The rear lower shell of a 160 g folding quadcopter carries two arms and the battery. Datum: floor z 0, centre line x 0, tail toward +y; mm.
- Top shell: meets at z 19.5; 1.7 mm screws at (±19.7, -4), (±24, 56), (±38.4, 63.1) and the arm axes.
- Rear arms: vertical axes at (±47.7, 57.3); knuckles 13.2 across, z 15.05 to 23.95, bore 4.6. They swing 135° forward and must stop at both ends.
- Arm springs: 2.3 pin hole at (±34.4, 43.4), underside z 18.7; screw at (±26.3, 41.4), underside z 20.1.
- Battery: 33.2 wide, underside z 8.6, from the tail to y -13; its thumb latch, 6 wide, hooks at y 55.7 and reaches down to z 6.2.
- Battery header: 11 wide, y -19.3 to -14.9, underside z 12.5; the shell carries it.
- Front frame: screws at (±11.5, -19.6), joint at z 10.
- Tray: underside z 22.4, screws at (±20.6, 22); its side skirts, x ±17 to ±18.2 and y 41 to 57.5, reach down to z 19.55.
- Loads per arm, 53 from its axis: 0.9 N thrust, 27 N in landing.
- 100,000 a year.

The shell joins many neighbours and must stay light, so it is one ABS injection moulding with a 1.1 mm skin and everything drawn vertically.

Each arm rests on a 9.6 mm pad at z 15.05, round a half journal that enters the 4.6 mm bore. A 4.2 mm post stops the folded arm, and a rib meets the open one. Two ribbed pillars per side hold the spring.

The battery slides on two rails. An end wall at y -13.4 stops it 0.4 mm past its latched place, so the barb can drop in before the case bottoms. The barb hooks into an 8 × 4.4 mm window, and a 14 mm notch behind it lets the thumb in. Partitions 1.2 mm thick keep the arms' wires out of the bay.

Screw heads sink into 5.6 mm towers. Two spread ribs carry each lug for the front frame, because that joint passes load from the front arms.

CAD program (build123d, mm):

```python
"""Hull."""

import functools
import math
from bisect import bisect
from build123d import *

ROTOR_PITCH = 180
ARM_ANGLE = 35
SEAM_Z = 19.5  # where the upper and lower shells meet
WALL = 1.1
DRAFT, BOSS_DRAFT, LEAD_IN = 1, 0.7, 0.3
PIVOT_ALONG, PIVOT_ASIDE = 56.5, -2.5  # the fold axis on the arm's line; aside is positive away from the waist
FRONT_FOLD, REAR_FOLD = 115, 135
COS, SIN = math.cos(math.radians(ARM_ANGLE)), math.sin(math.radians(ARM_ANGLE))
ARM_ORIGIN = ROTOR_PITCH / 2 * (1 - SIN / COS)  # where the arms' lines cross the centre line
FRONT, REAR, UPPER, LOWER = -1, 1, 1, -1
FUSELAGE = [(-90, 15, 29, 11, 2.2, 2.8), (-74, 17, 32, 9, 2.2, 2.8), (-62, 18.5, 34, 7.5, 2.2, 3), (-48, 20, 35.5, 6.5, 2.2, 3.5), (-28, 21.5, 37.3, 6, 2.2, 4),
            (-10, 22.5, 38, 6, 2.2, 4), (5, 22.5, 38, 6, 2.2, 4), (20, 22.5, 37.2, 6, 2.2, 4), (35, 22, 35.5, 6, 2.2, 4), (48, 21.5, 33.2, 6, 2.5, 4), (66, 21, 30.2, 6, 3.8, 4)]
SHOULDER = [(0, 11, 29.5, 11.5, 4.5, 4.5), (24, 10.5, 29.5, 11.5, 4.5, 4.5), (40, 10.2, 29, 12, 4.5, 4.5), (66, 9, 27.2, 13, 4.5, 4.5)]
WING = [(0, 24, 32, 10, 3.6, 3.6), (20, 20, 30.5, 10, 3.6, 3.6), (35, 16, 29, 11, 3.6, 3.6), (50, 12.3, 27.5, 12, 3.6, 3.6), (66, 8.5, 26, 13, 3.8, 3.8)]
FUSELAGE_ENDS = ((-72, 14), (55, 8))  # where each end starts to close, and over what length
SHOULDER_ENDS = ((24, 14), (58.5, 5.2))
WING_ENDS = ((26, 22), (59.5, 4.7))
SHOULDER_BLEND, WING_BLEND = 6, 6  # the higher, the tighter the fillet into the fuselage
BUTTON_Y = 5


def on_arm(along, aside, end):
    """The plan position of a point given along and beside the line of the left front or rear arm."""
    return along * COS - aside * SIN, end * (ARM_ORIGIN + along * SIN + aside * COS)


RIBS = [((6, -86), (2, -75), (0.5, -46)), ((15, -82), (6, -72), (1.5, -44)), ((17, -68), (8, -63), (2.5, -41)), ((19, -58), (9, -52), (3.5, -38)),
        *((on_arm(*rim, FRONT), on_arm(*heel, FRONT), knee) for rim, heel, knee in [
            ((33, 13), (21, 7), (4, -35)), ((38, 10), (33, 4.5), (4.5, -33.5)), ((49, 10), (46, 4), (5, -32.5)), ((59, 9.5), (55, 3.8), (5.5, -31.5)),
            ((64, 8), (58, 2.8), (6.2, -30.5)), ((64, 0), (58.5, 0), (7, -29.5)), ((64, -8), (58, -2.8), (8, -28.5)), ((59, -9.5), (55, -3.8), (9.2, -27.5)),
            ((47, -10), (45, -4), (11, -25.5)), ((33, -11), (31, -5), (13, -22.5)), ((21, -12), (18, -6.5), (14, -18))]),
        ((23, -20), (14.5, -20), (13.5, -11)), ((23, -7), (13, -7), (12, -2)), ((23, 7), (13, 8), (12, 8)), ((28, 19), (17, 23), (13, 17)),
        *((on_arm(*rim, REAR), on_arm(*heel, REAR), knee) for rim, heel, knee in [
            ((35, -17), (32, -7), (13.5, 23)), ((49, -13), (46, -5), (12.5, 26.5)), ((59, -10), (55, -4), (11.2, 29)), ((64, -8), (58, -2.8), (10, 30.5)),
            ((64, 0), (58.5, 0), (9, 32)), ((64, 8), (58, 2.8), (8.2, 33.5)), ((59, 10), (55, 4), (7.4, 35)), ((48, 13), (45, 5), (6.4, 36)), ((36, 17), (32, 7), (5, 37))]),
        ((14, 62), (12, 51), (3.2, 37)), ((5, 62), (4, 52), (1, 37))]
WATERLINES = 22


def between(rows, place):
    """The sizes at a place, on a smooth curve through the rows."""
    place = min(max(place, rows[0][0]), rows[-1][0])
    k = min(bisect(rows, (place, math.inf)), len(rows) - 1) - 1
    before, a, b, after = rows[max(k - 1, 0)], rows[k], rows[k + 1], rows[min(k + 2, len(rows) - 1)]
    step = b[0] - a[0]
    t = (place - a[0]) / step
    return [(1 + 2 * t) * (1 - t) ** 2 * a[i] + t * t * (3 - 2 * t) * b[i]
            + step * t * (1 - t) * ((1 - t) * (b[i] - before[i]) / (b[0] - before[0]) - t * (after[i] - a[i]) / (after[0] - a[0])) for i in range(1, len(a))]


def share(rows, ends, along, aside, rise, side):
    """How far out a point lies in a body of rows: 0 on its axis, 1 on its surface."""
    half, top, bottom, *full = between(rows, along)
    power, high = (full[0], top - SEAM_Z) if side == UPPER else (full[1], SEAM_Z - bottom)
    past = max((ends[0][0] - along) / ends[0][1], (along - ends[1][0]) / ends[1][1], 0)
    plan = (abs(aside / half) ** 3.5 + past ** 3.5) ** (1 / 3.5)
    return (plan ** power + abs(rise / high) ** power) ** (1 / power) + plan * 0.03 * rise / half + 1e-9


def outward(point, side):
    """The same for the whole airframe: fuselage, wings and shoulders, blended into each other."""
    x, y, rise = point
    limbs = lambda rows, ends, end: [share(rows, ends, u * COS + (end * y - ARM_ORIGIN) * SIN, (end * y - ARM_ORIGIN) * COS - u * SIN, rise, side) for u in (x, -x)]
    blend = lambda shares, tight: sum(s ** -tight for s in shares) ** (-1 / tight)
    rear = blend([share(FUSELAGE, FUSELAGE_ENDS, y, x, rise, side), *limbs(WING, WING_ENDS, REAR)], WING_BLEND)
    return blend([rear, *limbs(SHOULDER, SHOULDER_ENDS, FRONT)], SHOULDER_BLEND)


def on_skin(start, way, side):
    """Where a ray from inside meets the skin, and the skin's normal there."""
    at = lambda far: [s + far * w for s, w in zip(start, way)]
    far = 1.0
    while outward(at(far + 2), side) < 1:
        far += 2
    for _ in range(4):
        here = outward(at(far + 1), side)
        far -= (here - 1) * 0.001 / (outward(at(far + 1.001), side) - here)
    x, y, rise = at(far + 1)
    normal = Vector(*(outward(p, side) - 1 for p in ((x + 0.001, y, rise), (x, y + 0.001, rise), (x, y, rise + 0.001))))
    return Vector(x, y, SEAM_Z + side * rise), Vector(normal.X, normal.Y, side * normal.Z).normalized()


def skin_z(x, y, side):
    return on_skin((x, y, 0), (0, 0, 1), side)[0].Z


@functools.cache
def waterlines(side):
    """Points and normals of the left half's waterlines, from the seam to the crown or the keel."""
    ribs = [[Vector(*p) for p in rib] for rib in RIBS]
    ribs = [[Vector(-p.X, p.Y) for p in ribs[0]], *ribs, [Vector(-p.X, p.Y) for p in ribs[-1]]]
    ribs = [[p * (1 - t) ** 2 / 2 + q * (0.5 + t - t * t) + r * t * t / 2 for p, q, r in zip(a, b, c)] for a, b, c in zip(ribs, ribs[1:], ribs[2:]) for t in (0.25, 0.75)]
    lines = [[] for _ in range(WATERLINES)]
    for k, (rim, heel, knee) in enumerate(ribs):
        out, turn = (rim - heel).normalized(), math.pi * (k + 0.5) / len(ribs)
        crown = Vector(3.2 * math.sin(turn), BUTTON_Y - 6 * math.cos(turn))
        for i, line in enumerate(lines):
            v = i / (WATERLINES - 1)
            lift, late = math.pi / 2 * math.sin(math.pi / 2 * min(v / 0.55, 1)), max(v - 0.15, 0) / 0.85
            w = late * late * 1.7 / (0.7 + late)
            start = heel * (1 - w) ** 3 + knee * 3 * w * (1 - w) + crown * w ** 3
            line.append(on_skin((start.X, start.Y, 0), (out.X * math.cos(lift), out.Y * math.cos(lift), math.sin(lift)), side))
    return lines


@functools.cache
def skin(side, depth=0.0):
    """The upper or lower outer body, lofted through its waterlines; with a depth, the smaller body that lies so far under the skin and reaches past the seam."""
    lines = [[point - normal * depth for point, normal in line] for line in waterlines(side)]
    for k, level in ((0, SEAM_Z - side * depth / 3), (-1, sum(p.Z for p in lines[-1]) / len(lines[-1]))):
        lines[k] = [Vector(p.X, p.Y, level) for p in lines[k]]
    loops = [line + [Vector(-p.X, p.Y, p.Z) for p in line[::-1]] for line in lines]
    return Solid.make_loft([Wire([Edge.make_spline(loop, periodic=True, parameters=list(range(len(loop) + 1)))]) for loop in loops])


PILOT_D, CLEAR_D, HEAD_ROOM_D = 1.3, 1.9, 3.6
BOSS_D, TOWER_D, SPIGOT = 3.6, 5.6, 1
HEAD_Z, PILOT_TOP = 17.3, 24.2  # head seat and pilot end of the shell screws
HULL_SCREWS = [(19.7, -4), (24, 56)]
TIP_SCREW = (-4.3, 10.1)  # from the fold axis
KNUCKLE_R, KNUCKLE_HALF = 6.6, 4.45
JOURNAL_D = 4.4
THRUST_D, PIVOT_HEAD_Z = 9.6, 14
SLOT_HALF, SLOT_R, SLOT_B = 4.7, 4.2, 10.1
LUG_A, LUG_HALF = -0.7, 2.5
ROOT_B = (-6.3, 9.8)
NECK_A = 40
NECK_HALF_W = 4.5
MOTOR_B = -PIVOT_ASIDE
BEAM_TAPER = math.degrees(math.atan2(MOTOR_B - NECK_HALF_W - ROOT_B[0], NECK_A - LUG_A))
STOP_D, STOP_REACH = 4.2, {FRONT: 8, REAR: 18}  # the post that stops the folded arm
DETENT_ANGLE, DETENT_Z, DETENT_H, DETENT_ROOT_H = 122, 21.7, 3.2, 6  # its middle plane, and its height at the nose and at the root
DETENT_PIN, DETENT_SCREW, DETENT_PIN_D = (6.8, 18), (13.5, 23), 2.2  # out from the axis and along the finger
DETENT_LINE = math.degrees(math.atan2(DETENT_SCREW[1] - DETENT_PIN[1], DETENT_SCREW[0] - DETENT_PIN[0]))
BELLY_EDGE = [(27, -11.2), (22.6, -11.6), (20, -14), (14, -16), (0, -16.5)]
PACK_W, PACK_Y, PACK_Z, PACK_PLAY = 33.2, (-13, 70), (8.6, 22.1), 0.3  # its end stands 7 out of the tail as a grip
OVERTRAVEL, END_WALL_Z = 0.4, 12.5  # the cartridge goes so far past its latch before it meets the bay's end wall
BAY_END, BAY_SIDE, PARTITION_Y = PACK_Y[0] - OVERTRAVEL, PACK_W / 2 + PACK_PLAY, (41, 57.5)
LATCH_Y, LATCH_W, NOTCH_Y, NOTCH_W = 55.7, 7, 58.1, 14
BELLY_SCREW = (11.5, -19.6)
BELLY_LUG_Z = (10, 14.2)
LUG_RIB_L = 6.5
LUG_RIB_SPREAD = 30
GUIDE_YS, RAIL_X, RIB_T, STOUT_T = (6, PARTITION_Y[0]), 11, 1, 1.2
TRAY_Z = PACK_Z[1] + PACK_PLAY
TRAY_SCREWS = [(14.5, -26), (20.6, 22)]
MODULE_Z = 12.5


def peg(at, root, tip, d, draft=DRAFT):
    """A round boss or core pin from its root height to its tip height, d across at the tip."""
    way = math.copysign(1, tip - root)
    plane = Plane((*at, root), x_dir=(1, 0, 0), z_dir=(0, 0, way))
    if not draft:
        return Solid.make_cylinder(d / 2, abs(tip - root), plane)
    return Solid.make_cone(d / 2 + abs(tip - root) * math.tan(math.radians(draft)), d / 2, abs(tip - root), plane)


def lead_in(at, mouth, inward, d):
    """The chamfer at the mouth of a hole of d that runs up (1) or down (-1)."""
    return peg(at, mouth - inward * 0.05, mouth + inward * (LEAD_IN + 0.05), d - 0.1, 45)


def pad(x, y, root, tip, draft=DRAFT):
    """A rib or pocket from its root height to its tip height, where it spans x and y."""
    grow = abs(tip - root) * math.tan(math.radians(draft))
    (x0, x1), (y0, y1) = sorted(x), sorted(y)
    return Solid.make_loft([Wire.make_polygon([(x0 - g, y0 - g, z), (x1 + g, y0 - g, z), (x1 + g, y1 + g, z), (x0 - g, y1 + g, z)]) for g, z in ((grow, root), (0, tip))], ruled=True)


def both(shapes):
    """Features of the left side with their twins on the right."""
    return [*shapes, *(s.mirror(Plane.YZ) for s in shapes)]


def turned(point, angle):
    return tuple(Vector(*point).rotate(Axis.Z, angle))[:2]


def at_pivot(point, end):
    return on_arm(PIVOT_ALONG + point[0], PIVOT_ASIDE + point[1], end)


def fold_of(end):
    return FRONT_FOLD if end == FRONT else REAR_FOLD


def arm_slot(end, side, grow=0.0):
    """The room that the left front or rear arm sweeps, and the notch that its lug stops in."""
    with BuildPart() as slot:
        with BuildSketch(Plane.YZ.rotated((0, 0, BEAM_TAPER - fold_of(end))).offset(-30)):
            with Locations((-KNUCKLE_R - 0.8 - grow, 0)):
                RectangleRounded(40, 2 * (SLOT_HALF + grow), SLOT_R, align=(Align.MIN, Align.CENTER))
        extrude(amount=66)
        with BuildSketch(Plane.YZ.offset(-40)):
            Polygon((SLOT_B + grow - side * 0.2, 8), (-40, 8), (-40, -8), (SLOT_B + grow + side * 0.2, -8), align=None)
        extrude(amount=54, mode=Mode.INTERSECT)
        add(pad((LUG_A - grow, 10), (SLOT_B - 1, 15), -LUG_HALF - grow, LUG_HALF + grow, 0))
    return in_corner(slot.part.moved(Pos(0, 0, SEAM_Z)), end)


def frame_zone(gap=0.0):
    """The plan of the front frame."""
    edge = [(x, y - gap) for x, y in BELLY_EDGE + [(-x, y) for x, y in BELLY_EDGE[-2::-1]]]
    with BuildPart() as zone:
        with BuildSketch():
            with BuildLine():
                Spline(*edge)
                Polyline(edge[-1], (-70, edge[0][1]), (-70, -92), (70, -92), (70, edge[0][1]), edge[0])
            make_face()
        extrude(amount=45, dir=(0, 0, 1))
    return zone.part


def pack_mouth(side, grow=0.0):
    half = BAY_SIDE + grow
    return pad((-half, half), (52, 66), SEAM_Z - side, (PACK_Z[1] if side == UPPER else PACK_Z[0]) + side * (PACK_PLAY + grow))


def pilot(at, mouth=SEAM_Z - SPIGOT - 0.1, end=PILOT_TOP):
    return peg(at, mouth, end, PILOT_D - 0.04, BOSS_DRAFT)


def spigot(at, seam=SEAM_Z):
    return peg(at, seam + 0.3, seam - SPIGOT, BOSS_D - 0.2, 0)


def tower(at):
    return peg(at, 4, SEAM_Z + 0.5, TOWER_D, BOSS_DRAFT)


def screw_way(at, seat=HEAD_Z, socket=True, seam=SEAM_Z):
    """Counterbore, clearance hole and spigot socket for a screw driven from below."""
    ways = [peg(at, 4, seat, HEAD_ROOM_D, BOSS_DRAFT), peg(at, seam + 1, seat - 0.5, CLEAR_D, BOSS_DRAFT)]
    return ways + [peg(at, seam + 1, seam - SPIGOT, BOSS_D - 0.05, 0), lead_in(at, seam, -1, BOSS_D - 0.05)] * socket


def lug_ribs(at, toward, root, tip, length=LUG_RIB_L):
    """Two ribs that spread from a screw's lug toward the shell that carries it, at that angle from x."""
    return [pad((0, length), (-RIB_T / 2, RIB_T / 2), root, tip, BOSS_DRAFT).moved(Pos(*at) * Rot(0, 0, toward + way * LUG_RIB_SPREAD)) for way in (1, -1)]


def fold_stop(end):
    """Where the post stands that the folded arm's flank meets."""
    flank = (ROOT_B[0] - LUG_A * math.tan(math.radians(BEAM_TAPER))) * math.cos(math.radians(BEAM_TAPER))
    return at_pivot(turned((STOP_REACH[end], flank - STOP_D / 2 - 0.02), BEAM_TAPER - fold_of(end)), end)


def half_journal(axis, root, side):
    """One shell's half of the journal, with a lead-in at the seam."""
    return [peg(axis, root, SEAM_Z + side * 0.4, JOURNAL_D - 0.1, BOSS_DRAFT), peg(axis, SEAM_Z + side * 0.4, SEAM_Z - side * 0.2, JOURNAL_D - 1.3, 45)]


def in_corner(shape, end):
    """A feature that is built about the fold axis, set into the left front or rear corner."""
    placed = shape.moved(Pos(*at_pivot((0, 0), REAR)) * Rot(0, 0, ARM_ANGLE))
    return placed if end == REAR else placed.mirror(Plane.XZ)


def lower_pivot(end):
    """Half journal, thrust pad, tip tower and fold stop in a lower shell; the detent's ribbed pillars, which stand above the seam; and their holes."""
    axis, tip, stop, face = at_pivot((0, 0), end), at_pivot(TIP_SCREW, end), fold_stop(end), SEAM_Z - KNUCKLE_HALF
    pin, screw = (at_pivot(turned(p, DETENT_ANGLE), end) for p in (DETENT_PIN, DETENT_SCREW))
    pin_seat, screw_seat = DETENT_Z - DETENT_ROOT_H / 2, DETENT_Z - DETENT_H / 2
    floor = lambda at: skin_z(*at, LOWER) + WALL * 0.7
    inside = [peg(axis, 10, face, THRUST_D, 0), *half_journal(axis, face - 1, LOWER), tower(tip), peg(stop, 10, SEAM_Z + 0.5, STOP_D - 0.04, BOSS_DRAFT)]
    inside += [in_corner(pad((-RIB_T / 2, RIB_T / 2), (way, way * 3.6), 8, pin_seat - 0.5, BOSS_DRAFT).moved(Rot(0, 0, DETENT_ANGLE) * Pos(*at) * Rot(0, 0, DETENT_LINE)), end)
               for at, way in ((DETENT_PIN, -1), (DETENT_SCREW, 1))]
    if end == REAR:  # the rib that the open arm's lug meets; in front, the side wall does this
        inside.append(in_corner(pad((TIP_SCREW[0] + 2.2, LUG_A - 0.04), (TIP_SCREW[1] - 0.2, TIP_SCREW[1] + 1), 10, SEAM_Z + 0.5, BOSS_DRAFT), end))
    pillars = [peg(pin, floor(pin), pin_seat, DETENT_PIN_D + 1, BOSS_DRAFT), peg(pin, pin_seat, DETENT_Z + 1.5, DETENT_PIN_D - 0.04, 0.5), peg(screw, floor(screw), screw_seat, BOSS_D, BOSS_DRAFT)]
    return inside, pillars, [*screw_way(axis, PIVOT_HEAD_Z, False), *screw_way(tip, socket=False), pilot(screw, screw_seat + 1, screw_seat - 6), peg(stop, SEAM_Z + 1, face, STOP_D - 2 * WALL, BOSS_DRAFT)]


def tray_boss(at):
    """A tray boss from below the skin, the part of it that stands free in the shell, and its pilot."""
    boss = peg(at, 4, TRAY_Z, BOSS_D, 0.55)
    return boss, boss.split(Plane.XY.offset(MODULE_Z), Keep.TOP), pilot(at, TRAY_Z + 1, TRAY_Z - 6.5)


pivot, pillars, pivot_holes = lower_pivot(REAR)
boss_foot, boss, boss_pilot = tray_boss(TRAY_SCREWS[1])
rails = [pad((RAIL_X, RAIL_X + RIB_T), (BAY_END - 0.5, 56), 4, PACK_Z[0] - 0.05)]
guides = [pad((BAY_SIDE - 0.05, BAY_SIDE + 5), (y, y + RIB_T), 4, SEAM_Z - 2, BOSS_DRAFT) for y in GUIDE_YS]
# The partition keeps the rear arm's wires out of the bay; the end wall stops the cartridge, its buttresses carry the battery header, and its ribs the lugs for the front frame
partition = pad((BAY_SIDE + 0.1, BAY_SIDE + 0.1 + STOUT_T), (PARTITION_Y[0] + 0.5, PARTITION_Y[1]), 4, SEAM_Z + 0.5, BOSS_DRAFT)
end_wall = pad((-RAIL_X - 4.5, RAIL_X + 4.5), (BAY_END - RIB_T, BAY_END - 0.05), 4, END_WALL_Z, BOSS_DRAFT)
buttress = pad((3.5, 3.5 + RIB_T), (BAY_END - 2.8, BAY_END - 0.5), 4, END_WALL_Z, BOSS_DRAFT)
ribs = lug_ribs(BELLY_SCREW, 90, 4, END_WALL_Z)
with BuildPart() as room:
    add(skin(LOWER, WALL))
    add([*both([arm_slot(REAR, LOWER)]), pack_mouth(LOWER)])
    add([*both([*pivot, *map(tower, HULL_SCREWS), boss_foot, *rails, *guides, partition, buttress, *ribs]), end_wall], mode=Mode.SUBTRACT)
with BuildPart() as hull:
    add(skin(LOWER))
    add(room.part, mode=Mode.SUBTRACT)
    add(frame_zone(), mode=Mode.SUBTRACT)
    add(both([*pillars, boss, peg(BELLY_SCREW, *BELLY_LUG_Z, BOSS_D, BOSS_DRAFT), *(rib.split(Plane.XY.offset(BELLY_LUG_Z[0]), Keep.TOP) for rib in ribs), spigot(BELLY_SCREW, BELLY_LUG_Z[0])]))
    add(both([*pivot_holes, boss_pilot, pilot(BELLY_SCREW, BELLY_LUG_Z[0] - SPIGOT - 0.1, BELLY_LUG_Z[1] - 1), *(way for at in HULL_SCREWS for way in screw_way(at))]), mode=Mode.SUBTRACT)
    # Window for the battery's latch, and the finger notch behind it
    with BuildSketch():
        with Locations((0, LATCH_Y + 0.05)):
            RectangleRounded(LATCH_W + 1, 4.4, 0.5, align=(Align.CENTER, Align.MAX))
        with Locations((0, NOTCH_Y)):
            RectangleRounded(NOTCH_W, 10, 1.5, align=(Align.CENTER, Align.MIN))
    extrude(amount=PACK_Z[0] + 1, mode=Mode.SUBTRACT)

result = hull.part
```
